Where the lead leaves a micro servo, users tug it and bend it sharply. Design the piece that protects it there. The lead is flat: three cores side by side, 3.3 × 1.1 mm in all. It passes a notch in the case's end wall, 4.8 mm wide and 2.1 mm high once the case is closed, centred on the lead. The wall is 1.5 mm thick there. Measured from its outer face, there is 5 mm free outside and 3 mm inside. The lead is threaded through before its plug goes on, and the piece is laid in place before the cover closes its notch over it. It lives outdoors in damp air. Volume is 200,000 a year.

The piece has to grip the lead without glue and still bend with it, so I choose soft TPE, injection moulded, with a side core for the lead's slot.

A neck fills the notch. I make it 2.34 mm high for a 2.1 mm notch: the closing case presses its 0.62 mm walls by 0.12 mm each, about a fifth, and they clamp the lead.

A flange outside and a keeper inside, both 5.8 × 3.4 mm, trap the end wall between them with 0.1 mm to spare. They overlap the notch by 0.5 mm at each side, so a tug pulls the keeper against the wall.

Outside, a nose 1.9 mm long tapers at 8°. It gets softer toward its tip and spreads the bend. With the 1.3 mm flange it stands out 3.2 mm, inside the 5 mm allowed.

CAD program (build123d, mm):

```python
"""Strain relief. Along x, with the case's end face at x = 0."""

from build123d import *

LOWER_SEAM = 6.3
DRAFT = 0.5
TRAY_WALL = 1.5
END_PLAY = 0.1
EDGE = 0.1  # small chamfers and margins
LEAD_Z = 5.25
WIRE_D = 1.1
FLANGE_W, FLANGE_H, FLANGE_T, FLANGE_R = 5.8, 3.4, 1.3, 0.4
NOSE_W, NOSE_H, NOSE_L, NOSE_TAPER = 5, 2.7, 1.9, 8
NOTCH_W, KEEPER_T = 4.8, 0.8
SQUEEZE = 0.12  # on each face of the neck: the closed case presses its 0.62 walls onto the lead by a fifth
NOTCH_H = 2 * (LOWER_SEAM - LEAD_Z)


def drafted(sketch, height, angle=DRAFT):
    """Prisms on the sketch's plane whose sides lean inward by the angle."""
    prisms = []
    for outline in sketch.faces():
        plane = Plane(outline)
        with BuildPart() as prism:
            extrude(outline, amount=height)
            draft([face for face in prism.faces() if abs(face.normal_at().dot(plane.z_dir)) < 0.5], plane, angle)
        prisms.append(prism.part)
    return prisms


with BuildPart() as relief:
    with BuildSketch(Plane.YZ):
        RectangleRounded(FLANGE_W, FLANGE_H, 1.5 * FLANGE_R)
    extrude(amount=FLANGE_T)
    fillet(relief.edges().filter_by(Plane.YZ), FLANGE_R - EDGE)
    with BuildSketch(Plane.YZ.offset(FLANGE_T), mode=Mode.PRIVATE) as nose:
        RectangleRounded(NOSE_W, NOSE_H, 1.5 * FLANGE_R)
    add(drafted(nose.sketch, NOSE_L, NOSE_TAPER))
    fillet(relief.faces().sort_by(Axis.X)[-1].edges(), FLANGE_R / 2)
    with BuildSketch(Plane.YZ):  # neck in the notch
        Rectangle(NOTCH_W, NOTCH_H + 2 * SQUEEZE)
    extrude(amount=-TRAY_WALL - END_PLAY)
    with BuildSketch(Plane.YZ.offset(-TRAY_WALL - END_PLAY)):  # keeper behind the wall
        RectangleRounded(FLANGE_W, FLANGE_H, 1.5 * FLANGE_R)
    extrude(amount=-KEEPER_T)
    with BuildSketch(Plane.YZ):
        SlotOverall(3 * WIRE_D, WIRE_D)
    extrude(amount=2 * FLANGE_H, both=True, mode=Mode.SUBTRACT)

result = relief.part
```
